The top of a robot's head must close it neatly and come off for work on the eyes. All outlines are ovals: sizes are given across the head, and are 0.8 times as much from front to back. z = 0 is the rim of the face shell, which the cap sits on.

- The shell is 184 mm across outside, with a wall of 3.5 mm.
- One 2.9 x 9.5 tapping screw holds the cap. It comes through the shell at the back, on the middle plane, at z = −5.
- Inside, a servo post rises to z = 2, and reaches 61 mm forward of the head's middle.
- Two eyebrows swing in front of the head, over the rim. Their rear faces are 80 mm forward of the middle.
- Visitors will pat it.
- Two a year, indoors.

A double-curved oval shell at two a year is a job for the printer, in PETG. It is printed with its crown up, on supports and a brim.

The dome rises 38 mm above the rim. It is 3.5 mm thick at the crown, like the shell, and thickens to 5.5 mm where it meets the lip. At its edge it swells to 196 mm, 6 mm beyond the shell on each side, so the joint lies in shadow. From front to back that is 157 mm, so the edge stands 78.4 mm forward and the eyebrows pass 1.6 mm before it.

A lip goes 9 mm down inside the shell with 0.4 mm of play at the sides, and centres the cap. It is 7 mm thick at the sides and 5.6 mm at the back, where it gives the screw its thread in a 2.4 mm pilot hole. In front its inner face is 65 mm from the middle, which clears the servo post. The lip takes all sideways force, but the screw at the back doesn't hold the front down alone. With only that one, a hand that lifts the front edge tips the cap about the back of the rim, with a lever of 152 mm against the screw's 5 mm: 50 N there pulls on the screw with 50 x 152 / 5 = 1520 N, and its 4 mm of full thread in PETG strips at π x 2.9 x 4 x 25 = 910 N at best. So the cap has two more such screws, one at each side at z = −5, with 2.4 mm pilot holes in the lip. They take the same lift crosswise, at about 50 N each. The face shell's designer is asked for a 3.3 mm hole for each of them.

The model, in CadQuery:

```python
"""Head cap. Here z = 0 is the underside of the chin, and the shell's rim is at z = 192; +y is the back."""

import cadquery as cq

OVAL = 0.8
HEAD_WALL = 3.5
FACE_R = 92
BRIM_R = 98
BRIM_H = 192
CROWN_H = 230
PILOT = {2.2: 1.8, 2.9: 2.4, 3: 2.1, 3.5: 2.5, 4.2: 3.5}
BOTH = (-1, 1)


def seat(point, out):
    """A place whose z points out of the work: a screw's head bears at its origin."""
    return cq.Plane(origin=point, normal=out)


# One screw at the back, and one at each side to hold the front down
CAP_SEATS = [seat((0, FACE_R * OVAL, BRIM_H - 5), (0, 1, 0))] + [
    seat((s * FACE_R, 0, BRIM_H - 5), (s, 0, 0)) for s in BOTH
]


def oval(profile):
    """A revolve of a (radius, height) profile, flattened front to back."""
    solid = profile.revolve(360, (0, 0, 0), (0, -1, 0)).val()
    turned = solid.moved(cq.Location((0, 0, 0), (0, 0, 90)))
    flatten = cq.Matrix([[1, 0, 0, 0], [0, OVAL, 0, 0], [0, 0, 1, 0]])
    return cq.Workplane(obj=turned.transformGeometry(flatten))


w, lip = HEAD_WALL, FACE_R - HEAD_WALL - 0.4
part = oval(
    cq.Workplane("XZ")
    .moveTo(0, CROWN_H)
    .threePointArc((50, CROWN_H - 6), (BRIM_R - 4, BRIM_H + 13))
    .threePointArc((BRIM_R, BRIM_H + 6), (BRIM_R - 4, BRIM_H))
    .lineTo(lip, BRIM_H)
    .lineTo(lip, BRIM_H - 9)
    .lineTo(lip - 7, BRIM_H - 9)
    .lineTo(lip - 7, BRIM_H + 14)
    .threePointArc((45, CROWN_H - w - 5.3), (0, CROWN_H - w))
    .close()
)
for place in CAP_SEATS:
    part = part.cut(cq.Workplane(place).circle(PILOT[2.9] / 2).extrude(-12))  # right through the lip

result = part
```
